- Carries a laser pointer along a horizontal C-shaped rail and locks it by hand anywhere.
- Datum: middle of the rail's height on its back face; x along the rail, y negative to the front.
- The rail is aluminium, 54 mm high and 18 mm deep, open at the front. Parts behind it begin at y = 0.
- A plastic shoe, 70 mm long, runs inside the rail and stands 0.25 mm proud of its front. Two M4 screws hold it, at x = −30 and 6 mm.
- The pointer's holder sits in front on four M3 screws, at x = −10 and 22, z = ±8 mm, and covers one shoe screw.
- A clamping lever with an M5 x 10 stud presses down on the rail's top edge, at x = −27, y = −10 mm.
- A wiper is fixed to the right-hand end by two M3 screws, at z = ±18 mm.
- Gritty dust. 20 a year.

The lever has to press on the rail from above while the holder sits in front, so the slider is an L: a front plate with a lip over the top. One milled piece of 6061-T6 keeps the lip square to the plate.

The front plate is 90 mm long and 8 mm thick. It rests on the shoe, 0.25 mm clear of the rail. The shoe's screw heads are sunk 4.5 mm, so the holder can lie flat over one of them. The 8 mm thickness also takes the wiper's M3 threads in its end.

The lip is 6.5 mm thick, which gives the lever's M5 thread eight pitches. It clears the rail's top by 0.5 mm and ends 3 mm short of the rail's back, away from the parts behind. When the lever presses down, the shoe inside the rail takes the reaction.

The part in FreeCAD (millimetres):

```python
"""Pointer slider."""

import FreeCAD as App
import Part
from FreeCAD import Vector

UP = Vector(0, 0, 1)
RIGHT = Vector(1, 0, 0)
FRONT = Vector(0, -1, 0)
PITCH = {3: 0.5, 4: 0.7, 5: 0.8, 6: 1, 8: 1.25}
CLEAR = {3: 3.4, 4: 4.5, 5: 5.5, 6: 6.6, 8: 9}
SINK = {4: 8, 5: 10, 6: 11}
SLIDEWAY_H = 54
SLIDEWAY_D = 18
SLIDER_L = 90
SLIDER_T = 8
SLIDER_LIP = 7
SHOE_SCREWS = 36
SLIDER_PLAY = 0.25
WIPER_SCREWS = 18
LEVER_X = -27
HOLDER_X = 6
HOLDER_SCREWS = (32, 16)


def square(a, b, at=(0, 0)):
    return [(at[0] + i * a / 2, at[1] + j * b / 2) for i in (-1, 1) for j in (-1, 1)]


def upright(points, y):
    """Places, given as x and z, on a face square to y."""
    return [(Vector(x, y, z), FRONT) for x, z in points]


def sideways(points, x):
    """Places, given as y and z, on a face square to x."""
    return [(Vector(x, y, z), RIGHT) for y, z in points]


def block(x, y, z):
    """A box between two values on each axis; one number is a width about zero."""
    spans = [sorted(s) if isinstance(s, tuple) else (-s / 2, s / 2) for s in (x, y, z)]
    return Part.makeBox(*(b - a for a, b in spans), Vector(*(a for a, b in spans)))


def drilled(shape, places, d, depth):
    """Holes from each place into the material, against its outward direction."""
    for point, way in places:
        shape = shape.cut(Part.makeCylinder(d / 2, depth, point, -way))
    return shape


def tapped(shape, places, size, depth):
    """A blind thread, with its core hole three pitches deeper."""
    shape = drilled(shape, places, size, depth)
    return drilled(shape, places, round(size - PITCH[size], 1), depth + 3 * PITCH[size])


def counterbored(shape, places, size, depth):
    shape = drilled(shape, places, CLEAR[size], depth)
    return drilled(shape, places, SINK[size], size + 0.5)


SLIDER_Y = -SLIDEWAY_D - SLIDER_PLAY
SHOE_HOLES = [(s * SHOE_SCREWS / 2 - 12, 0) for s in (-1, 1)]
HOLDER_HOLES = square(*HOLDER_SCREWS, at=(HOLDER_X, 0))
WIPER_HOLES = [(SLIDER_Y - SLIDER_T / 2, s * WIPER_SCREWS) for s in (-1, 1)]

half = SLIDEWAY_H / 2
slider = block(SLIDER_L, (SLIDER_Y - SLIDER_T, SLIDER_Y), (-half, half + SLIDER_LIP))
slider = slider.fuse(block(SLIDER_L, (SLIDER_Y, -3), (half + 0.5, half + SLIDER_LIP))).removeSplitter()
slider = drilled(slider, [(Vector(LEVER_X, -10, half + SLIDER_LIP), UP)], 5, SLIDER_LIP)
slider = counterbored(slider, upright(SHOE_HOLES, SLIDER_Y - SLIDER_T), 4, SLIDER_T)
slider = drilled(slider, upright(HOLDER_HOLES, SLIDER_Y - SLIDER_T), 3, SLIDER_T)
slider = tapped(slider, sideways(WIPER_HOLES, SLIDER_L / 2), 3, 7.5)

result = slider
Part.show(result)
```
